- Carries a touchscreen head above a robot and hides its cables. 200 a year.
- Datum: the foot's centre, on a steel plate 8 mm thick; x across, heights from the foot, mm.
- Plate: 9 mm holes at (±35, ±12), reached only from beneath; a cable socket, 42 x 16, comes up between them, its centre 5 behind the datum, and stands 3 over the plate; its plug, 42 x 14, sits inside the mast.
- Top: the head's neck enters at 902 and goes 78 deep; two M3 from the front at x ±12, height 833.
- Front: 16 mm stop button with key lug at 702; a dark window 50 high and 15 wide at 637; a cable rail inside, on M3 at (±14, 138) and (0, 234).
- Back: hands must reach the button's wiring; a lid 60 x 202 closes this at 687, on four M3 at x ±18, 93 above and below.
- Load: 200 N fore or aft at 1,049.
- Room: 95 x 49.
- Wiped with disinfectant.

What the mast needs over its whole height is a closed tube with room for cables; what it needs at the foot is four threads. One extruded profile gives both, and 200 pieces take about 180 m of it, so a die of its own is reasonable.

The profile is 92 x 46 mm with 3 mm walls and 14 mm corners. Screw ports of 6.8 mm run in the corners and are tapped M8 at the foot, 24 mm deep. Between them a duct 55 mm wide stays free, which also guides the neck.

At the foot 200 N makes 210 Nm. The wall sees less than 20 MPa, and the two screws on the pulled side about 2.7 kN each, which a long thread in 6063 holds.

The service opening is 48 x 170 mm, in the back, where the bending is less than half of that at the foot. The other openings are milled in the same way, M3 heads are sunk in the front, and the lid's threads are cut in the wall. Powder coat finishes it.

The part in CadQuery (millimetres):

```python
"""Mast."""

import cadquery as cq

SIDES = (1, -1)  # the robot's left, then its right
CLEAR = {3: 3.4, 4: 4.5, 5: 5.5, 6: 6.6, 8: 9}
SUNK_HEAD = 2.24  # ISO 10642 head, in thread diameters


def four(x, y):
    return [(sx * x, sy * y) for sy in (-1, 1) for sx in SIDES]


PANEL_HOLE = 16.2
PLATE_Z = 110
PLATE_T = 8
PLATE_TOP = PLATE_Z + PLATE_T
MAST_W = 92
MAST_D = 46
MAST_R = 14
MAST_T = 3
MAST_TOP = 1020
MAST_STOP_Z = 820
MAST_PORTS = four(35, 12)
PORT_D = 6.8
PORT_BOSS_R = 7.5
NECK_SCREWS, RAIL_HOLES = [(s * 12, 951) for s in SIDES], [(14, 256), (-14, 256), (0, 352)]
MAST_SLOT = (15, 50)
MAST_SLOT_Z = 755
KEY_NOTCH = 1.8
KEY_REACH = 9.8
SERVICE = (48, 170)
SERVICE_Z = 805
SERVICE_SCREWS = four(18, 93)

length = MAST_TOP - PLATE_TOP

# The room inside is a cross, between the port bosses in the corners
port_x, port_y = max(MAST_PORTS)
room_x, room_y = port_x - PORT_BOSS_R, port_y - PORT_BOSS_R
room = (
    cq.Workplane("XY")
    .rect(2 * room_x, MAST_D - 2 * MAST_T)
    .extrude(length)
    .union(cq.Workplane("XY").rect(MAST_W - 2 * MAST_T, 2 * room_y).extrude(length))
    .edges("|Z")
    .edges(cq.selectors.BoxSelector((-room_x - 1, -room_y - 1, 0), (room_x + 1, room_y + 1, length)))
    .fillet(PORT_BOSS_R)
)

service_opening = (
    cq.Workplane("XY")
    .box(SERVICE[0], MAST_T, SERVICE[1])
    .edges("|Y")
    .fillet(10)
    .translate((0, (MAST_D - MAST_T) / 2, SERVICE_Z - PLATE_TOP))
)

# Planes on the mast's front and back, with heights over the floor
base = cq.Workplane("XY")
front = cq.Workplane("XZ", origin=(0, -MAST_D / 2, -PLATE_TOP))
back = cq.Workplane("ZX", origin=(0, MAST_D / 2, -PLATE_TOP))  # its x runs up

mast = (
    cq.Workplane("XY")
    .rect(MAST_W, MAST_D)
    .extrude(length)
    .edges("|Z")
    .fillet(MAST_R)
    .cut(room)
    .cut(service_opening)
)

# Ports
mast = mast.copyWorkplane(base).pushPoints(MAST_PORTS).circle(PORT_D / 2).cutThruAll()
mast = mast.copyWorkplane(base).pushPoints(MAST_PORTS).circle(8 / 2).cutBlind(24)

# Stop button, with its key notch above the hole
mast = mast.copyWorkplane(front).pushPoints([(0, MAST_STOP_Z)]).hole(PANEL_HOLE, MAST_T)
mast = (
    mast.copyWorkplane(front)
    .pushPoints([(0, MAST_STOP_Z + KEY_REACH - 2)])
    .slot2D(4, KEY_NOTCH, 90)
    .cutBlind(-MAST_T)
)

mast = (
    mast.copyWorkplane(front)
    .pushPoints([(0, MAST_SLOT_Z)])
    .slot2D(MAST_SLOT[1], MAST_SLOT[0], 90)
    .cutBlind(-MAST_T)
)

# Screws
mast = (
    mast.copyWorkplane(front)
    .pushPoints(NECK_SCREWS + RAIL_HOLES)
    .cskHole(CLEAR[3], SUNK_HEAD * 3, 90, depth=MAST_T)
)
mast = (
    mast.copyWorkplane(back)
    .pushPoints([(SERVICE_Z + v, x) for x, v in SERVICE_SCREWS])
    .hole(3, MAST_T)
)

result = mast
```
